A suction fan in a robot vacuum turns in an open-topped scroll that needs a top with an air intake; fingers must stay out when the dust box above is lifted away. From the fan's axis and the scroll's top edge, the 1.2 mm wall starts 25 mm out and steps out 2 mm each quarter turn into a duct, which heads toward 215 degrees, widens by 26 degrees on each side and ends 109 mm from the vacuum's centre, 60 mm ahead of the fan's axis, with screw bosses at radii 29.4, 31.4, 33.4 and 35.4, at 215, 305, 35 and 125 degrees from forward, and a 3.8 mm wire slot at 72 degrees that runs down 18.5 mm and holds two 1.2 mm wires at its foot. The impeller (9,000 rpm, 1.7 litres a second, 300 Pa with the inlet shut) ends 0.9 below the edge, with a neck of radius 19.9 to 20.9 rising to 1.3 above it and a hub 5 mm across rising to 1.5 above it; the box, with a 28 mm hole, lies 6 above and seals on a foam ring 29 to 35 mm across, squeezed to 2.2, and the yearly number is 100,000.

Air must enter freely and not leak back over the impeller. I mould the cover in ABS, which stays flat, as a 1.5 mm plate with four screw holes. A lip 1.5 deep enters the scroll and centres it.

Over the impeller the plate rises to 3.8 mm above the scroll's edge, which gives the foam ring its squeeze. Under this dome, its wall and an inner rib form a groove round the impeller's neck with 0.5 of gap on each side. Leaking air has to turn twice through it.

The intake is a grille of two rings of slots, up to 4.9 wide, which keeps fingers out. About 440 mm² stays open, so 1.7 litres a second pass at under 4 m/s. A tongue fills the wall's slot down to the wires. All of it draws from a mould that opens straight.

CAD program (FreeCAD, mm):

```python
"""Fan cover, drawn in its place: x forward, y left, z up from the floor under the vacuum's centre; angles run from x toward y.
The fan's axis stands at x = -60, y = 0, and the scroll's top edge lies at z = 26.5."""

import math
import FreeCAD as App
import Part
from FreeCAD import Vector

INNER_WALL = 1.5
THIN = 1.3
DRAFT = 1
RIB_DRAFT = 0.6
SMALL_CLEAR = 2.5
BOX_SHELF_Z = 32.5
GASKET_T = 3
SQUEEZE = 0.8
INTAKE_Z = BOX_SHELF_Z - GASKET_T + SQUEEZE
FAN_X, FAN_TURN, SCROLL_R, SCROLL_GROWTH, SCROLL_END_R, SCROLL_TOP, DUCT_FLARE = -60, 35, 25, 2, 109, 26.5, 26
FAN_COVER_TOP, INTAKE_D, DUCT_BEND = 28, 28, 5
IMPELLER_Z = 17
IMPELLER_H = 8.6
NECK_R = (19.9, 20.9)
NECK_GAP = 0.5
WIRE_GATE_AT, WIRE_GATE_W, WIRE_GATE_Z = 72, 3.2, 9.3

UP = Vector(0, 0, 1)


def polar(r, angle, about=Vector(0, 0, 0)):
    return about + Vector(r * math.cos(math.radians(angle)), r * math.sin(math.radians(angle)), 0)


FAN = Vector(FAN_X, 0, 0)
FAN_SCREWS = [polar(SCROLL_R + 4.4 + k * SCROLL_GROWTH, FAN_TURN + 180 + 90 * k, FAN) for k in range(4)]
DUCT = App.Placement(FAN, App.Rotation(UP, FAN_TURN))
WIRE_GATE = App.Placement(polar(SCROLL_R + 3 * SCROLL_GROWTH + 0.55, WIRE_GATE_AT, FAN), App.Rotation(UP, WIRE_GATE_AT))


def arc(centre, r, start, end):
    return Part.Arc(polar(r, start, centre), polar(r, (start + end) / 2, centre), polar(r, end, centre)).toShape()


def pad(length, width):
    """A rectangle about the origin."""
    x, y = length / 2, width / 2
    return Part.makePolygon([Vector(-x, -y, 0), Vector(x, -y, 0), Vector(x, y, 0), Vector(-x, y, 0), Vector(-x, -y, 0)])


def scroll_outline(grow, inset=0):
    """A four-centre spiral from the tongue round to the exhaust duct, which widens and runs past its end.
    The inset moves the whole outline inward, as a draft does."""
    half, tongue, start = SCROLL_GROWTH / 2, 2.6, 155
    centres = [Vector(-half, -half, 0), Vector(half, -half, 0), Vector(half, half, 0), Vector(-half, half, 0)]
    tip = polar(SCROLL_R + tongue, start, centres[0])
    # the bend touches the spiral's last arc and the duct's side
    last, bend = SCROLL_R + 3 * SCROLL_GROWTH + grow, DUCT_BEND - grow
    across = last * math.cos(math.radians(DUCT_FLARE)) + bend
    turn = 90 - DUCT_FLARE + math.degrees(math.acos(across / (last + bend)))
    bend_centre = polar(last + bend, turn, centres[3])
    grow -= inset
    top = polar(DUCT_BEND - grow, 270 - DUCT_FLARE, bend_centre)
    bottom = polar(tongue - grow, 90 + DUCT_FLARE, tip)
    edges = [
        arc(centres[0], SCROLL_R + grow, start, 180),
        arc(centres[1], SCROLL_R + SCROLL_GROWTH + grow, 180, 270),
        arc(centres[2], SCROLL_R + 2 * SCROLL_GROWTH + grow, 270, 360),
        arc(centres[3], SCROLL_R + 3 * SCROLL_GROWTH + grow, 0, turn),
        arc(bend_centre, DUCT_BEND - grow, turn + 180, 270 - DUCT_FLARE),
    ]
    edges += Part.makePolygon([top, polar(70, 180 - DUCT_FLARE, top), polar(70, 180 + DUCT_FLARE, bottom), bottom]).Edges
    edges.append(arc(tip, tongue - grow, 90 + DUCT_FLARE, start - 180))
    return Part.Wire(edges)


def drafted(root_wire, tip_wire, root, tip):
    """A solid from one outline at the height root to another at the height tip."""
    return Part.makeLoft([root_wire.translated(Vector(0, 0, root)), tip_wire.translated(Vector(0, 0, tip))], True, True)


def scroll(grow, z0, z1):
    """The scroll's outline as an upright solid; its duct ends at SCROLL_END_R from the origin."""
    body = Part.Face(scroll_outline(grow)).extrude(Vector(0, 0, z1 - z0))
    body = body.translated(Vector(0, 0, z0)).transformed(DUCT.toMatrix())
    return body.common(Part.makeCylinder(SCROLL_END_R + grow, z1 - z0 + 2, Vector(0, 0, z0 - 1)))


def rounds(spots, z0, z1, d):
    return [Part.makeCylinder(d / 2, z1 - z0, s + Vector(0, 0, z0)) for s in spots]


def cone(r0, z0, r1, z1):
    """A cone about the fan's axis."""
    return Part.makeCone(r0, r1, z1 - z0, FAN + Vector(0, 0, z0))


r, under = INTAKE_D / 2, INTAKE_Z - 1.4
inner, outer, rib_z = NECK_R[0] - NECK_GAP, NECK_R[1] + NECK_GAP, IMPELLER_Z + IMPELLER_H + 0.8

cover = scroll(INNER_WALL, SCROLL_TOP, FAN_COVER_TOP)
cover = cover.multiFuse(rounds(FAN_SCREWS, SCROLL_TOP, FAN_COVER_TOP, 6.4)).removeSplitter()

# a lip that enters the scroll, and the tongue that shuts the wires' slot
root, tip = SCROLL_TOP + 0.5, SCROLL_TOP - 1.5
inset = (root - tip) * math.tan(math.radians(DRAFT))
lip = drafted(scroll_outline(-0.1), scroll_outline(-0.1, inset), root, tip).transformed(DUCT.toMatrix())
lip = lip.common(Part.makeCone(SCROLL_END_R - 0.1, SCROLL_END_R - 0.1 - inset, root - tip, Vector(0, 0, root), Vector(0, 0, -1)))
cover = cover.fuse(lip).cut(scroll(-1.2, SCROLL_TOP - 2, SCROLL_TOP))
inset = (root - WIRE_GATE_Z) * math.tan(math.radians(RIB_DRAFT))
length, width = 1.4, WIRE_GATE_W + 0.2
gate = drafted(pad(length, width), pad(length - 2 * inset, width - 2 * inset), root, WIRE_GATE_Z)
cover = cover.fuse(gate.transformed(WIRE_GATE.toMatrix())).removeSplitter()

# the raised intake; its wall and a rib form the groove that keeps the air from running back over the impeller
intake = cone(outer + INNER_WALL + 0.1, SCROLL_TOP + 0.5, outer + INNER_WALL, INTAKE_Z)
intake = intake.makeFillet(1, [e for e in intake.Edges if e.BoundBox.ZMin > INTAKE_Z - 0.001])
cover = cover.fuse(intake).cut(cone(outer + 0.03, SCROLL_TOP - 1, outer, under))
rib = cone(inner - 0.03, rib_z, inner, under + 0.3).cut(cone(inner - 1, rib_z, inner - 1.1, under + 0.3))
cover = cover.fuse(rib).removeSplitter()

# grille
base = FAN + Vector(0, 0, under - 1)
outer_ring = Part.makeCylinder(r, 3, base).cut(Part.makeCylinder(r * 0.65, 3, base))
inner_ring = Part.makeCylinder(r * 0.65 - THIN, 3, base).cut(Part.makeCylinder(3, 3, base))
bars = []
for k in range(3):
    bar = Part.makeBox(2 * r + 2, THIN, 5, base + Vector(-r - 1, -THIN / 2, -1))
    bars.append(bar.rotated(FAN, UP, 120 * k))
for ring in (outer_ring, inner_ring):
    for bar in bars:
        ring = ring.cut(bar)
    cover = cover.cut(ring)

for hole in rounds(FAN_SCREWS, SCROLL_TOP, FAN_COVER_TOP, SMALL_CLEAR):
    cover = cover.cut(hole)

result = cover.removeSplitter()
Part.show(result)
```
